- Hinge pin for one paddle of a small swimmer in water.
- Datum: the middle of the hinge axis, which lies 6 mm from the axis of a round hull 22 mm across.
- The pin passes two beads in the hull's wall. Their holes are 0.9 mm, and their outer faces are 9.7 mm either side of the datum, with a 0.3 mm lead-in. Their inner ends are 8.9 mm apart, and between them runs the paddle's sleeve, with a 1.0 mm bore.
- It goes in from one side, after the paddle is in place, and must come out again for repair.
- Load: about 0.02 N across the pin, mostly from the push of a neighbouring magnet. The paddle rocks through 93 degrees, three to five times a second.
- An alternating magnetic field surrounds it.
- Twenty are needed each year.

The load hardly bends anything: 0.02 N midway between the beads gives under 1 MPa in 0.8 mm wire. What matters is that the pin isn't magnetic, survives water and can be taken out. Copper wire does that and bends easily by hand or on a small bender.

The diameter of 0.8 mm slides through the 0.9 mm holes and gives the sleeve a free running fit. The straight part ends level with the far bead's face, where a drop of glue on the point holds it, well away from the bearing.

At the other end the wire turns back through 155 degrees, and a 3.7 mm leg comes down beside the hull. This hook stops the pin from going through, keeps it from turning and gives pliers a hold for repair. Its bend starts in the bead's lead-in, so the hook sits close. The ends are chamfered 0.15 mm so that they don't scrape the bores.

The part in CadQuery (millimetres):

```python
"""Paddle pin. Straight through both beads, with a hook that lies on the outside of the tube."""

import math

import cadquery as cq

LEAD_IN = 0.3
SMALL_LEAD_IN = 0.15
SPOT_Z = 8.9
WIRE_D = 0.8
HOOK_R = 1
HOOK_ANGLE = 155
HOOK_L = 3.7
BEAD_H = 0.8
BEAD_TOP = SPOT_Z + BEAD_H

heel = LEAD_IN - BEAD_TOP
turn = math.radians(HOOK_ANGLE)
path = (
    cq.Workplane("YZ")
    .moveTo(BEAD_TOP, 0)
    .lineTo(heel, 0)
    .threePointArc(
        (heel - HOOK_R * math.sin(turn / 2), HOOK_R * (1 - math.cos(turn / 2))),
        (heel - HOOK_R * math.sin(turn), HOOK_R * (1 - math.cos(turn))),
    )
    .polarLine(HOOK_L, 180 - HOOK_ANGLE)
)
pin = (
    cq.Workplane("XZ", origin=(0, BEAD_TOP, 0))
    .circle(WIRE_D / 2)
    .sweep(path)
    .faces("%PLANE")
    .edges()
    .chamfer(SMALL_LEAD_IN)
)

result = pin
```
